- Closes the upper end of a cartridge holder's pressure tube, and lets air in.
- Datum: the tube's top rim, depths downward. The tube is 56 mm outside.
- Inside the tube: a female M52 × 1 thread to 5 mm, a 53.3 mm groove from 5 to 8 mm, a 51 mm bore to 9.5 mm, then a step in to 50 mm.
- The groove holds an O-ring 50 × 1.5 mm, to be squeezed by about 20%.
- The cartridge may come up to 10 mm below the rim.
- Air fitting: G1/8 stud, 6 mm long, on the axis, 13 mm across its hexagon.
- Pressure: 7 bar.
- Fitted once, for good. Operators grip the tube round its upper end, so nothing but the fitting should stand out.
- One per machine, 300 machines a year.

Air pushes on the cap with 0.7 × π/4 × 53.3² = 1,560 N. The M52 × 1 thread is 4.4 mm long; counting half of that as metal, it shears at 1,560 / (π × 51 × 2.2) = 4 MPa. A disc of aluminium 6061-T6 is ample, turned, threaded and tapped in one chucking so that thread, sealing surface and port are concentric.

It is 9.5 mm thick and lands on the tube's step, which brings its top flush with the rim. The same thickness gives the G1/8 port more depth than its 6 mm stud needs.

Below the thread it is 50.9 mm across. That leaves 1.2 mm in the groove for the 1.5 mm O-ring, and a chamfer at the end leads the plug through the ring without cutting it.

A flush disc offers no grip, so two holes, 4.2 mm wide and 4 mm deep, 34 mm apart, take a pin spanner. Thread locker then keeps it in when the tube is unscrewed. It is anodised black.

The part in CadQuery (millimetres):

```python
"""Holder cap. A pin spanner screws it flush into the tube, with thread locker; it stays there"""

import cadquery as cq

CAP_THREAD = 52
HOLDER_CAP_T, CAP_THREAD_L, CAP_SPIGOT, CAP_PIN_X = 9.5, 5, 50.9, 17
G18 = 9.73
DRILL_POINT = 0.3  # length of a 118 degree point, in diameters


def pm(half, about=0):
    return about - half, about + half


def drill(body, places, d, depth):
    """Plain holes, down from each place."""
    bit = (
        cq.Workplane("XZ")
        .polyline([(0, 0), (d / 2, 0), (d / 2, -depth), (0, -depth - DRILL_POINT * d)])
        .close()
        .revolve(360, (0, 0), (0, 1))
    )
    for place in places:
        body = body.cut(bit.translate(place))
    return body


thread, spigot, end = CAP_THREAD / 2, CAP_SPIGOT / 2, -HOLDER_CAP_T
cap = (
    cq.Workplane("XZ")
    .polyline([
        (G18 / 2, end), (spigot - 0.3, end), (spigot, end + 0.8), (spigot, -CAP_THREAD_L), (thread, 0.6 - CAP_THREAD_L),
        (thread, 0), (G18 / 2, 0),
    ])
    .close()
    .revolve(360, (0, 0), (0, 1))
)
cap = drill(cap, [(x, 0, 0) for x in pm(CAP_PIN_X)], 4.2, 4)

result = cap
```
